- Closes the back of a benchtop incubator's cabinet and comes off for service. 400 a year.
- Datum: cabinet centreline (x) and bench top (z).
- The cabinet's back is 533 mm wide, from z = 18 to 695. The panel lies on its flanges and must stay inside that outline.
- The flanges have pilot holes for 3.5 mm tapping screws: x = −233, 0, 233 at z = 29 and 682; x = ±255.5 at z = 50, 355 and 660.
- A 65 mm cooling fan turns 5 mm inside the panel, centred at x = 0, z = 583. It needs at least 1,000 mm² of outlet.
- No opening may be wider than 4 mm, to keep fingers off the fan.
- The panel needs its own earth point at x = 185, z = 120, for an M4 stud.
- Indoor air, wiped with mild soap.

The panel only covers, vents and earths, so a flat sheet is enough. I take 1.2 mm DC01 steel, laser-cut and powder-coated, with the coat masked round the earth stud.

At 527 × 668 mm with 4 mm corners, it stays 3 mm inside the cabinet's sides and bottom and 6 mm below its top. A small error in the welded shell then leaves no edge standing out.

The twelve holes are 4.5 mm for 3.5 mm screws. That 1 mm of play takes up the shell's welding errors, and the screw heads still cover the holes.

The outlet is two columns of eight slots, 25 × 3 mm each: 16 × 75 = 1,200 mm². At 3 mm they keep fingers out. Bars of 3.3 mm remain between the rows. The group is centred at z = 589 and measures 56 × 47 mm, so it lies in front of the fan.

A 4 mm hole takes the earth stud.

The model, in OpenSCAD:

```openscad
// Rear panel.

$fn = 96;

DEPTH = 565;
SKIN = 1.2;
REAR_SIZE = [527, 668];
REAR_Z = 355;
REAR_SCREWS = concat(
    [for (z = [29, 682], x = [-233, 0, 233]) [x, z]],
    [for (z = [50, 355, 660], x = [-255.5, 255.5]) [x, z]]
);
VENT = [25, 3];
VENT_PITCH = [31, 6.3];
VENT_Z = 589;
VENT_COUNT = [2, 8];
REAR_EARTH = [185, 120];
CORNER_R = 4;

module holes(places, d) {
    for (p = places)
        translate(p) circle(d = d);
}

module vents() {
    for (i = [0 : VENT_COUNT[0] - 1], j = [0 : VENT_COUNT[1] - 1])
        translate([
            (i - (VENT_COUNT[0] - 1) / 2) * VENT_PITCH[0],
            VENT_Z + (j - (VENT_COUNT[1] - 1) / 2) * VENT_PITCH[1]
        ])
            square(VENT, center = true);
}

module panel() {
    translate([0, DEPTH + SKIN, 0])
        rotate([90, 0, 0])
            linear_extrude(SKIN)
                difference() {
                    translate([0, REAR_Z])
                        offset(r = CORNER_R)
                            square([REAR_SIZE[0] - 2 * CORNER_R, REAR_SIZE[1] - 2 * CORNER_R], center = true);
                    vents();
                    holes(REAR_SCREWS, 4.5);
                    holes([REAR_EARTH], 4);  // a flush stud under the coat
                }
}

panel();
```
